This sheet parts an inverter's power stage from the control above it. Datum: cabinet's middle (x), front edge (y), underside (z).

It rests on a ledge at z 164.5, M4 screws at x ±45, y 38. The rear panel's inner face is y 428.8, with M4 screws at x ±45, z 157.2. Side walls stand at x ±99, and their louvres reach in to ±96.

It carries 3.7 kg on M4 screws put in from above: choke (x -75/5, y 267/329), transformer (x 54, y 292/374), contactor (x -73/-11, y 390). A control board stands on seven M3 standoffs (x 0/±70, y 110/240; x 70, y 175). A sensor hangs at x -80/-44, y 298.

With the board off, a driver must reach screws below:
- x -51.5/-34.5/-11.5/11.5/28.5, y 112/156
- x -51.5/-11.5/11.5/28.5, y 204
- x -34.5, y 193/215
- x -30/52, y 86/178
- x 52, y 196

Wires cross in five bundles. Yearly: 1,000.

Most of the work in this part is holes, so a laser-cut blank suits it: 1.2 mm DC01, bent three times and zinc plated.

The sheet is 180 mm wide and starts at y 30, over the ledge. The sides and the rear edge turn down to 17 mm overall. Before any holes, the two side flanges raise the section's stiffness from 26 to about 3,100 mm⁴, which the choke and transformer need on a span of nearly 400 mm. The rear flange lies flat on the rear panel and holds two M4 clinch nuts.

Eight more clinch nuts sit under the sheet for choke, transformer and contactor, so their screws go in from above with nothing to hold below. Twenty-one 10 mm holes let a driver through to the power stage. Five 24 mm holes take rubber grommets, so that no wire rubs on a cut edge. Small holes of 4.8 mm take snap-in tie mounts, and one of 5 mm an earth stud.

The model, in FreeCAD:

```python
"""Shelf. With the control board unplugged and lifted off, a driver reaches the screws of driver board, modules and lugs through it; a module then slides out to the left."""

import FreeCAD as App
import Part
from FreeCAD import Vector

FLANGE = 17
SCREW_IN = 8.5
CORNER_GAP = 0.5
CLEAR = {3: 3.4, 4: 4.5, 5: 5.5, 6: 6.6, 8: 9}
CLINCH_HOLE = {4: 5.4, 5: 6.4}
BOARD_RIM = 5
STANDOFF_D = 4.2
EARTH_STUD_D = 5
MOUNT_HOLE = 4.8
CAB_D = 430
CAB_T = 1.2
SHELF_Z = 164.5
SHELF_W = 180
SHELF_FRONT = 30
SHELF_SCREW_X, LEDGE_SCREW_Y, SHELF_EARTH_AT = 45, 38, (30, 255)
GROMMETS = {"mains": (70, 76), "earth": (68, 266), "power": (-70, 352), "front signals": (26, 80), "rear signals": (-18, 244)}
GROMMET_HOLE, ACCESS_HOLE, LOOM_X, CHANNEL_X = 24, 10, 83, 20
SHELF_MOUNTS = {**{f"loom {k}": (LOOM_X, y) for k, y in enumerate((112, 225, 300, 368), 1)}, "loom 5": (48, 402), "tray earth": (22, 52),
                "channel 1": (CHANNEL_X, 280), "channel 2": (CHANNEL_X, 350), "panel": (-40, 74)}
UNDER_MOUNTS = {"line": (-30, 298), "water 1": (-8, 298), "water 2": (-22, 356), "thermal": (58, 99), "current": (-8, 70), "fan tie": (28, 318)}
FLANGE_MOUNTS, FLANGE_MOUNT_Z = {f"pilot {k}": y for k, y in enumerate((165, 270, 370), 1)}, 155
MODULE_HOLES = 80
POLE_PITCH = 23
MODULE_X = -POLE_PITCH / 2
IGBT_Y = (112, 156)
RECTIFIER_Y = 204
PILLARS = [(x, y) for y in (86, 178) for x in (-30, 52)]
PLATE_EARTH_AT = (52, 196)
SENSOR_SCREWS = 36
CONTROL_BOARD, CONTROL_AT = (150, 140), (0, 175)
CONTROL_POSTS = [(CONTROL_AT[0] + i * (CONTROL_BOARD[0] / 2 - BOARD_RIM), CONTROL_AT[1] + j * (CONTROL_BOARD[1] / 2 - BOARD_RIM))
                 for j in (-1, 0, 1) for i in (-1, 0, 1) if j or i == 1]
SUPPLY_AT, SUPPLY_SCREWS, CONTACTOR_AT, CONTACTOR_SCREWS = (54, 333), 82, (-42, 390), 62
CHOKE_AT = (-35, 298)
CHOKE_FOOT_SCREWS, MAINS_SENSOR_AT = (80, 62), (-62, CHOKE_AT[1])


def pair(spot, apart):
    return [(spot[0] + way * apart / 2, spot[1]) for way in (-1, 1)]


def column(spot, apart):
    return [(spot[0], spot[1] + way * apart / 2) for way in (-1, 1)]


def rod(d, z0, z1, at):
    """Round rods from z0 to z1 at each place."""
    return [Part.makeCylinder(d / 2, z1 - z0, Vector(x, y, z0)) for x, y in at]


def bent(points, r):
    """Edges of a path of straights through the points, with a round bend at each square corner."""
    edges, last = [], points[0]
    for before, corner, after in zip(points, points[1:], points[2:]):
        come, go = (corner - before).normalize(), (after - corner).normalize()
        start, end = corner - come * r, corner + go * r
        middle = start + go * r + (come - go).normalize() * r
        edges += [Part.makeLine(last, start), Part.Arc(start, middle, end).toShape()]
        last = end
    return edges + [Part.makeLine(last, points[-1])]


def folded(outer, inner, t, along):
    """Sheet between an outer and an inner line with square bends of inside radius t, extruded along a vector."""
    section = Part.Wire([*bent(outer, 2 * t), Part.makeLine(outer[-1], inner[-1]),
                         *bent(inner[::-1], t), Part.makeLine(inner[0], outer[0])])
    return Part.Face(section).extrude(along)


CAB_BACK = CAB_D - CAB_T
LEDGE_SPOTS = pair((0, LEDGE_SCREW_Y), 2 * SHELF_SCREW_X)
SHELF_SPOTS = pair((0, SHELF_Z + CAB_T - SCREW_IN), 2 * SHELF_SCREW_X)
SUPPLY_SPOTS = column(SUPPLY_AT, SUPPLY_SCREWS)
CONTACTOR_SPOTS = pair(CONTACTOR_AT, CONTACTOR_SCREWS)
CHOKE_SPOTS = [spot for way in (-1, 1) for spot in pair((CHOKE_AT[0], CHOKE_AT[1] + way * CHOKE_FOOT_SCREWS[1] / 2), CHOKE_FOOT_SCREWS[0])]
MODULE_SPOTS = [spot for y in (*IGBT_Y, RECTIFIER_Y) for spot in pair((MODULE_X, y), MODULE_HOLES)]
IGBT_POLES = [(k * POLE_PITCH, 0) for k in (-1, 0, 1)]  # output, minus, plus
RECTIFIER_POLES = [(-POLE_PITCH, -11), (-POLE_PITCH, 11), *IGBT_POLES[1:]]  # mains, mains, minus, plus
MODULE_POLES = [(MODULE_X + x, row + y) for row, poles in zip((*IGBT_Y, RECTIFIER_Y), (IGBT_POLES, IGBT_POLES, RECTIFIER_POLES)) for x, y in poles]

side, top, tip = SHELF_W / 2, SHELF_Z + CAB_T, SHELF_Z + CAB_T - FLANGE
inner = SHELF_W / 2 - 2 * CAB_T - CORNER_GAP
holes = {CLEAR[4]: LEDGE_SPOTS + pair(MAINS_SENSOR_AT, SENSOR_SCREWS), GROMMET_HOLE: GROMMETS.values(), STANDOFF_D: CONTROL_POSTS, EARTH_STUD_D: [SHELF_EARTH_AT],
         ACCESS_HOLE: [*PILLARS, *MODULE_SPOTS, *MODULE_POLES, PLATE_EARTH_AT],
         MOUNT_HOLE: [*SHELF_MOUNTS.values(), *UNDER_MOUNTS.values()],
         CLINCH_HOLE[4]: SUPPLY_SPOTS + CONTACTOR_SPOTS + CHOKE_SPOTS}

# Top with the side flanges, then top with the rear flange
shelf = folded([Vector(x, SHELF_FRONT, z) for x, z in ((-side, tip), (-side, top), (side, top), (side, tip))],
               [Vector(x, SHELF_FRONT, z) for x, z in ((CAB_T - side, tip), (CAB_T - side, SHELF_Z), (side - CAB_T, SHELF_Z), (side - CAB_T, tip))],
               CAB_T, Vector(0, CAB_BACK - 2 * CAB_T - CORNER_GAP - SHELF_FRONT, 0))
rear = folded([Vector(-inner, y, z) for y, z in ((SHELF_FRONT, top), (CAB_BACK, top), (CAB_BACK, tip))],
              [Vector(-inner, y, z) for y, z in ((SHELF_FRONT, SHELF_Z), (CAB_BACK - CAB_T, SHELF_Z), (CAB_BACK - CAB_T, tip))],
              CAB_T, Vector(2 * inner, 0, 0))
shelf = shelf.fuse(rear).removeSplitter()

cutters = [c for d, spots in holes.items() for c in rod(d, SHELF_Z, SHELF_Z + CAB_T, spots)]
# Tie mounts on the right flange
cutters += [Part.makeCylinder(MOUNT_HOLE / 2, CAB_T, Vector(side - CAB_T, y, FLANGE_MOUNT_Z), Vector(1, 0, 0)) for y in FLANGE_MOUNTS.values()]
# Clinch nuts on the rear flange
cutters += [Part.makeCylinder(CLINCH_HOLE[4] / 2, CAB_T, Vector(x, CAB_BACK - CAB_T, z), Vector(0, 1, 0)) for x, z in SHELF_SPOTS]

result = shelf.cut(cutters)
Part.show(result)
```
